We need the top of a toy quadcopter's fuselage. It closes the body, traps the front arms and holds the battery down. Datum: ground level midway between the rotors, z up, nose toward −y.

The lower shell meets it at z 33.8 ahead of y −22, sloping to z 27 from y 4 to the tail at 34.5. Screws of 1.7 mm come up at (±21, −61) and (±19.5, 13). A separate nose trim closes the front at y −70; its lugs lie between the two shells at the front screws, from z 38 to 39.2. The front arms have 7.6 mm trunnions at (±22.5, −45), z 44.8 to 46.8, with leads coming out of the top. These arms are 11 mm wide and swing from 21 degrees forward of sideways to 75 degrees back; this part stops them at both ends. The battery's top is at z 35.1, with a grip rising to 49.6 behind y 23. The pack is 20.6 mm wide and slides in from the tail, where its latches, 28 mm across, reach up to z 29.3. A 7 mm button works at y −14, and a 24 x 4.4 mm light window sits at y −65.5. Front propeller discs, 105 mm across, turn at (±82.5, −67.5). Yearly need: 200,000.

The folded arms need room beside the body, so the shell narrows from 59 mm at the shoulders to 42 at the waist, then widens to 60 over the hips. It is moulded in ABS with a 0.97 mm wall, parted at the seam. The edges of the arm and battery openings follow the leaning skin, where the mould's halves can shut without a slide.

Each trunnion turns in a 7.8 mm socket, slit so that the leads can leave sideways. The open arm stops on a land 3 mm thick, starting 7.6 mm from the hinge. The folded arm meets a 1 mm wall that also closes the fuselage.

Over the battery runs a thin rib, 0.2 mm clear, with its rear end ramped to guide the pack in. A tube around the button's bore gives it a guide and an edge to catch on. The light window lies in a recess, with a lamp hole and a slot beneath. Four long bosses take the screws, cored to the skin.

CAD program (CadQuery, mm):

```python
"""Upper shell."""

import math
import cadquery as cq

WIDTH, LENGTH, HEIGHT = 270, 240, 55
ROTOR_R = 52.5
ROTOR_X, ROTOR_Y = WIDTH / 2 - ROTOR_R, LENGTH / 2 - ROTOR_R
WALL, DRAFT = 0.9, 1.0  # of the mouldings, where no other is named; the draft in degrees
CANOPY_WALL = 0.97
CORNER_R, ROOT_R = 0.45, 0.3  # inside corners between walls, and at the roots of ribs
PLAY = 0.2
BIG_SCREW = (1.7, 6)
PILOT = 0.8  # pilot hole over screw diameter
BUSH_FLANGE_L = 0.5
POD_TOP = 23.3
HUMP = POD_TOP - 0.2  # top of the beam over the motor
WIRE_SLOT = 2.2
DRUM_LOW = 9.5
DRUM_TOP = 20.3
TRUNNION_D = 7.6
LAMP_D = 3
HUB_Z = POD_TOP + BUSH_FLANGE_L + PLAY
HUB_PLATE = 1.1
EYE_H = 1.8
EYE_PLAY = 0.15
CAP_Z = HUB_Z + HUB_PLATE + EYE_H + EYE_PLAY
SPINNER_H = 3.45
ARMS = {
    "front": dict(rotor=(ROTOR_X, -ROTOR_Y), hinge=(22.5, -45), base=HEIGHT - CAP_Z - SPINNER_H, folded=75,
                  rows=[(3, 5.9, HUMP, 5), (15, 5.9, HUMP, 5.6), (26, 5.8, 19.4, 7.5), (38, 5.6, 18.8, 9.4), (50, 5.5, 19.4, 9.8), (66, 5.5, 20, 9.8)]),
    "rear": dict(rotor=(ROTOR_X, ROTOR_Y), hinge=(22, 26), base=3, folded=-80,
                 rows=[(3, 5.9, HUMP, 4.6), (15, 5.9, HUMP, 5), (26, 5.5, 19.2, 6), (40, 5, 18.4, 7), (54, 4.7, 18.6, 7.6), (63, 4.5, 19, 9.7), (75, 4.5, 19.8, 9.8)]),
}
for _arm in ARMS.values():
    _dx, _dy = (r - h for r, h in zip(_arm["rotor"], _arm["hinge"]))
    _arm.update(length=math.hypot(_dx, _dy), open=math.degrees(math.atan2(_dy, _dx)))
    _arm.update(swing=_arm["folded"] - _arm["open"], tongue=(_arm["folded"] + _arm["open"]) / 2 + 180)
FRONT, REAR = ARMS["front"], ARMS["rear"]
NOSE_Y, TAIL_Y = -70, 34.5
DECK_LOW = REAR["base"] + DRUM_TOP + PLAY
DECK = DECK_LOW + WALL
SEAM_FRONT, SEAM_REAR, SEAM_RAMP = FRONT["base"] + DRUM_LOW - PLAY, 27, (-22, 4)
CANOPY = [  # y, half width at the rim, shoulder (x, z, rounding), foot of the spine (x, z), edge of the spine (x, z), crown
    (-72, 24, 22, 47, 4.5, 14.5, 48.4, 12.5, 49.3, 50),
    (-62, 27.5, 25.5, 50.3, 5, 15.5, 51.8, 13.5, 52.8, 53.6),
    (-50, 29.5, 28, 51.8, 5, 15, 53.2, 13, 54.2, 55),
    (-39, 29.5, 28, 51.8, 5, 14, 53.2, 12, 54.2, 55),
    (-30, 25.5, 23.5, 50.8, 4.5, 13, 52.6, 11, 53.8, 54.5),
    (-21, 21.5, 19, 49.6, 3.8, 12.5, 51.8, 10.5, 53.2, 53.9),
    (-10, 21, 18.5, 47.8, 3.8, 12.5, 50.6, 10.5, 52.2, 53),
    (2, 22, 19.8, 43, 4, 13.5, 48.2, 11.5, 50.6, 51.5),
    (13, 26, 24.6, 34.5, 3.5, 15.5, 44, 13, 49, 50),
    (23, 30, 29.2, 30, 2.4, 16.5, 41, 14, 48.3, 49.2),
    (37, 30, 29.3, 29.2, 2, 16.5, 38, 14.2, 47, 47.8)]
TAIL_CHAMFER, TAIL_RAKE, NOSE_RAKE = 5, 8, 0.6
NOSE_SCREW, HIP_SCREW, LUG_Z, LUG_H = (21, -61), (19.5, 13), 38, 1.2
HIP_SCREW_Z = DECK_LOW + 1.7
SEAT = 1.2
WINDOW_Y, WINDOW_SIZE, WINDOW_Z = -65.5, (24, 4.4), 49.8
HIP_VENT_X, HIP_VENT_YS, HIP_VENT_SIZE = 21, (16.8, 20, 23.2, 26.4), (7, 1.4)
BUTTON_Y = -14
BUTTON_D = 7
BUTTON_STOP = 46.8
CASE_X = 10.3
CASE_SEAM = DECK + 4.9
CASE_TOP = DECK + 10.7
HUMP_Y, HUMP_TOP = 23, 49.2
LATCH_X = 12.2
LATCH_T = 1.8
KEEPER_YS = (8, 13, 21)
KEEPER_RAMP = 4
SIDES = (1, -1)


def slope(degrees):
    return math.tan(math.radians(degrees))


def polar(r, degrees, centre=(0, 0)):
    return centre[0] + r * math.cos(math.radians(degrees)), centre[1] + r * math.sin(math.radians(degrees))


def both(*spots):
    """Each spot on the left and on the right."""
    return [(side * x, y) for x, y in spots for side in SIDES]


def between(rows, s):
    """The row at s, on curves that pass through the given rows and never overshoot them."""
    k = min(max(sum(r[0] <= s for r in rows) - 1, 0), len(rows) - 2)
    rates = [[(v - u) / (b[0] - a[0]) for u, v in zip(a, b)] for a, b in zip(rows, rows[1:])]
    slopes = [rates[0], *([2 * p * q / (p + q) if p * q > 0 else 0 for p, q in zip(a, b)] for a, b in zip(rates, rates[1:])), rates[-1]]
    h = rows[k + 1][0] - rows[k][0]
    t = (s - rows[k][0]) / h
    return [(1 + 2 * t) * (1 - t) ** 2 * a + t * (1 - t) ** 2 * h * p + t * t * (3 - 2 * t) * b + t * t * (t - 1) * h * q
            for a, b, p, q in zip(rows[k], rows[k + 1], slopes[k], slopes[k + 1])]


def steps(first, last, count):
    return [first + (last - first) * k / (count - 1) for k in range(count)]


def grown(outline, by):
    """A counterclockwise polygon with its sides moved outward."""
    result = []
    for a, b, c in zip([outline[-1], *outline], outline, [*outline[1:], outline[0]]):
        m, n = (cq.Vector(q[1] - p[1], p[0] - q[0]).normalized() for p, q in ((a, b), (b, c)))
        moved = cq.Vector(*b) + (m + n) * (by / (1 + m.dot(n)))
        result.append((moved.x, moved.y))
    return result


def prism(outline, root, tip, draft=DRAFT, corner_r=0):
    """A drafted prism along z: it has the outline at its tip and grows toward its root."""
    if sum(a[0] * b[1] - b[0] * a[1] for a, b in zip(outline, [*outline[1:], outline[0]])) < 0:
        outline = outline[::-1]
    wires = []
    for z, by in ((root, abs(root - tip) * slope(draft)), (tip, 0)):
        wire = cq.Wire.makePolygon([cq.Vector(x, y, z) for x, y in grown(outline, by)], close=True)
        wires.append(wire.fillet2D(corner_r + by, wire.Vertices()) if corner_r else wire)
    return cq.Workplane(obj=cq.Solid.makeLoft(wires, True))


def pad(at, size, root, tip, draft=DRAFT, corner_r=0):
    """A drafted block about a spot, with that size at its tip."""
    return prism([(at[0] + i * size[0] / 2, at[1] + j * size[1] / 2) for i, j in ((-1, -1), (1, -1), (1, 1), (-1, 1))], root, tip, draft, corner_r)


def peg(at, d, root, tip, draft=DRAFT):
    """A drafted boss or core pin along z, with diameter d at its tip."""
    plane = cq.Plane((*at, root), (1, 0, 0), (0, 0, tip - root))
    length = abs(tip - root)
    body = cq.Solid.makeCone(d / 2 + length * slope(draft), d / 2, length) if draft else cq.Solid.makeCylinder(d / 2, length)
    return cq.Workplane(obj=body.moved(cq.Location(plane)))


def turned(profile, at=(0, 0)):
    """A body of revolution about an upright axis, from corners (r, z). Its seam looks to -x."""
    return cq.Workplane("XZ", origin=(*at, 0)).polyline([(-r, z) for r, z in profile]).close().revolve(360, (0, 0, 0), (0, 1, 0))


def inside_corner(part, edge, turn=30):
    """Whether an edge is hollow, and its two faces turn there by more than so many degrees."""
    faces = edge.ancestors(part, "Face").Faces()
    if len(faces) != 2:
        return False
    middle = edge.positionAt(0.5)
    m, n = (face.normalAt(middle) for face in faces)
    return m.getAngle(n) > math.radians(turn) and part.isInside(middle + (m - n) * 0.02)


def stands_on(edge, ribs):
    """Whether an edge lies on one of these ribs or bosses."""
    middle = cq.Vertex.makeVertex(*edge.positionAt(0.5).toTuple())
    return any(rib.solids().val().distance(middle) < 0.01 for rib in ribs)


def seam_z(y):
    """The height at which the upper shell meets the lower."""
    share = min(max((y - SEAM_RAMP[0]) / (SEAM_RAMP[1] - SEAM_RAMP[0]), 0), 1)
    return SEAM_FRONT + share * (SEAM_REAR - SEAM_FRONT)


def under_seam(reach=150):
    side = [(y, seam_z(y)) for y in (-reach, *SEAM_RAMP, reach)] + [(reach, -reach), (-reach, -reach)]
    return cq.Workplane("YZ").polyline(side).close().extrude(reach, both=True)


def canopy_corners(y):
    _, rim, xb, zb, _, xc, zc, xd, zd, crown = between(CANOPY, y)
    foot = seam_z(y)
    lean = (rim - xb) / (zb - foot)
    return [cq.Vector(rim + lean * (foot - 22), 22), cq.Vector(xb, zb), cq.Vector(xc, zc), cq.Vector(xd, zd), cq.Vector(0, crown)]


def canopy_section(y, wall):
    corners, ahead, behind = canopy_corners(y), canopy_corners(y - 0.5), canopy_corners(y + 0.5)
    faces = [cq.Vector(b.y - a.y, a.x - b.x).normalized() for a, b in zip(corners, corners[1:])]
    ways = [cq.Vector(1, 0), *((m + n) * (1 / (1 + m.dot(n))) for m, n in zip(faces, faces[1:])), cq.Vector(0, 1)]
    a, b, c, d, e = (p - way * (wall * math.hypot(1, (r - q).dot(way.normalized()))) for p, q, r, way in zip(corners, ahead, behind, ways))
    a = a + (a - b).normalized() * wall
    leg = between(CANOPY, y)[4] - 0.6 * wall
    low, high = (b + (p - b).normalized() * leg for p in (a, c))
    (A, L, B, H, C, D), (A2, L2, B2, H2, C2, D2) = ([(side * p.x, p.y) for p in (a, low, b, high, c, d)] for side in SIDES)
    return (
        cq.Workplane("XZ", origin=(0, y, 0))
        .moveTo(*A).lineTo(*L).bezier([L, B, H]).lineTo(*C).lineTo(*D)
        .bezier([D, (0, 2 * e.y - d.y), D2])
        .lineTo(*C2).lineTo(*H2).bezier([H2, B2, L2]).lineTo(*A2)
        .close()
        .val()
    )


def tail_limit(wall, rake, z, reach):
    """The plan of the tail with its cut corners, exact at height z and drawn in by rake over reach."""
    half = CANOPY[-1][1] + 10
    plan = [(half, -150), (half, TAIL_Y - TAIL_CHAMFER - 10), (half - TAIL_CHAMFER - 10, TAIL_Y)]
    plan += [(-x, y) for x, y in plan[::-1]]
    return prism(grown(plan, -wall - abs(reach) * slope(rake)), z - reach, z + reach, rake)


def nose_limit(y, rake, z, reach=100):
    """All that lies behind a plane through (y, z) that leans by rake."""
    return (
        cq.Workplane()
        .box(2 * reach, 2 * reach, 2 * reach, centered=(True, False, True))
        .rotate((0, 0, 0), (1, 0, 0), -rake)
        .translate((0, y, z))
    )


def canopy_body(wall=0.0):
    body = cq.Solid.makeLoft([canopy_section(y, wall) for y in steps(CANOPY[0][0], CANOPY[-1][0], 28)])
    return cq.Workplane(obj=body).intersect(tail_limit(wall, TAIL_RAKE, SEAM_REAR, 30))


def arm_opening(side, root, tip, draft=0.6):
    """What a front arm sweeps in a shell. The two straight edges are its stops."""
    half = between(FRONT["rows"], FRONT["length"] - 8)[1] - 0.02
    way = math.copysign(90, FRONT["swing"])
    first, last = polar(half, FRONT["open"] - way, FRONT["hinge"]), polar(half, FRONT["folded"] + way, FRONT["hinge"])
    plan = [first, polar(26, FRONT["open"], first), polar(30, FRONT["tongue"] + 180, FRONT["hinge"]), polar(26, FRONT["folded"], last), last, polar(half, FRONT["tongue"], FRONT["hinge"])]
    return prism([(side * x, y) for x, y in plan], root, tip, draft)


def pocket_walls(end):
    """The front arms stop on these: open, on a land as far from the hinge as the skin allows; folded, on a wall that closes the fuselage."""
    half = between(FRONT["rows"], FRONT["length"] - 8)[1]
    way, start, thick = {"open": (-90, 7.6, 3), "folded": (90, 4.4, 1)}[end]
    plan = [polar(along, FRONT[end], polar(half + out, FRONT[end] + way, FRONT["hinge"])) for along, out in ((start, -0.1), (24, -0.1), (24, thick), (start, thick))]
    return [prism([(side * x, y) for x, y in plan], HEIGHT + 1, SEAM_FRONT + 0.3, 0.6) for side in SIDES]


def battery_openings():
    """In the upper shell: one for the battery's grip, one for its latches."""
    return [pad((0, HUMP_Y - 0.3 + 10), (2 * CASE_X - 0.2, 20), SEAM_REAR - 2, HUMP_TOP + 4),
            pad((0, TAIL_Y), (2 * (LATCH_X + LATCH_T + PLAY), 8), SEAM_REAR - 2, CASE_SEAM + PLAY)]


def window_recess(play=0.1):
    return (
        cq.Workplane("XY", origin=(0, WINDOW_Y, WINDOW_Z))
        .rect(*(size + play for size in WINDOW_SIZE))
        .extrude(HEIGHT + 2 - WINDOW_Z)
        .edges("|Z")
        .fillet(1.5)
    )


def button_bore():
    return peg((0, BUTTON_Y), BUTTON_D + PLAY - 0.02, HEIGHT + 1, BUTTON_STOP - 1, 0.55)


def pilots(spots, mouth, screw, seat=SEAT, spare=0.6):
    """Blind holes for thread-forming screws, each with a lead-in, and deeper than the screw's tip by spare."""
    r, depth = PILOT * screw[0] / 2, screw[1] - seat + spare
    return [turned([(0, mouth - 0.1), (r + 0.3, mouth - 0.1), (r, mouth + 0.2), (r - depth * slope(0.6), mouth + depth), (0, mouth + depth)], at=at) for at in spots]


def joined(part, features, limit):
    """The part with these features, each cut off at the limit."""
    return part.union(cq.Workplane().newObject([feature.intersect(limit).val() for feature in features]))


hinges, roof = both(FRONT["hinge"]), HEIGHT + 1
arm_top = FRONT["base"] + DRUM_TOP + PLAY
bore = (TRUNNION_D + PLAY) / 2
sockets = [
    turned([(bore + 0.4, arm_top), (bore + 1.1, arm_top), (bore + 1.2, roof), (bore - 0.08, roof), (bore + 0.02, arm_top + 0.3)], at=(x, y))
    .cut(pad((x - math.copysign(2.3, x), y), (10, WIRE_SLOT + 1), arm_top - 1, roof + 1))
    for x, y in hinges]  # for the trunnions, slit for the wires
first, ramp, last = KEEPER_YS
keeper_z = CASE_TOP + PLAY
lead_in = (
    cq.Workplane("YZ")
    .polyline([(ramp - 1, keeper_z - KEEPER_RAMP / (last - ramp)), (last + 1, keeper_z - 1), (last + 1, keeper_z + KEEPER_RAMP)])
    .close()
    .extrude(2, both=True)
)
standing = [
    *(peg(at, 3.6, roof, LUG_Z + LUG_H, 0.6) for at in both(NOSE_SCREW)),
    *(peg(at, 3.6, roof, HIP_SCREW_Z + SEAT, 0.6) for at in both(HIP_SCREW)),
    *pocket_walls("folded"),
    pad((0, (first + last) / 2), (WALL, last - first), roof, keeper_z, 0.6).cut(lead_in),  # guides the battery in and holds it down
    peg((0, BUTTON_Y), BUTTON_D + 2, roof, BUTTON_STOP, 0.6)]
inside = [
    *sockets,
    *(pad((x + math.copysign(bore + 3.3, x), y), (6, 4.4), roof, arm_top).cut(peg((x, y), 2 * bore + 1, arm_top, roof, 0)) for x, y in hinges),
    *pocket_walls("open"),
    pad((0, WINDOW_Y), [size + 2.2 for size in WINDOW_SIZE], roof, WINDOW_Z - 1, corner_r=2)]

shell = (
    canopy_body()
    .intersect(nose_limit(NOSE_Y, NOSE_RAKE, SEAM_FRONT))
    .cut(under_seam())
    .cut(canopy_body(CANOPY_WALL))
)
bare = shell.val()
shell = shell.edges().filter(lambda e: HUMP_Y <= e.positionAt(0.5).y <= TAIL_Y and inside_corner(bare, e)).fillet(CORNER_R)

mid_skin = canopy_body(CANOPY_WALL / 2)
shell = joined(shell, standing, mid_skin)
ribbed = shell.val()
shell = shell.edges().filter(lambda e: inside_corner(ribbed, e) and stands_on(e, standing)).fillet(ROOT_R)
shell = joined(shell, inside, mid_skin)

openings = [
    *(arm_opening(side, SEAM_FRONT - 2, arm_top) for side in SIDES),
    *battery_openings(),
    *pilots(both(NOSE_SCREW), LUG_Z + LUG_H, BIG_SCREW, SEAT + LUG_H, 7),  # cored to the skin
    *pilots(both(HIP_SCREW), HIP_SCREW_Z + SEAT, BIG_SCREW, spare=6),
    button_bore(),
    window_recess()]
for opening in openings:
    shell = shell.cut(opening)

lamp = cq.Workplane("XY", origin=(0, WINDOW_Y, WINDOW_Z - 2))
vents = (
    cq.Workplane("XY", origin=(0, 0, SEAM_REAR))
    .pushPoints(both(*((HIP_VENT_X, y) for y in HIP_VENT_YS)))
    .rect(*HIP_VENT_SIZE)
    .extrude(roof - SEAM_REAR)
)
shell = (
    shell
    .cut(lamp.rect(WINDOW_SIZE[0] - 4, 1.8).extrude(3))
    .cut(peg((0, WINDOW_Y), LAMP_D + 0.6, WINDOW_Z + 1, WINDOW_Z - 2, 0))  # a lamp stands here
    .cut(vents)
)

result = shell
```
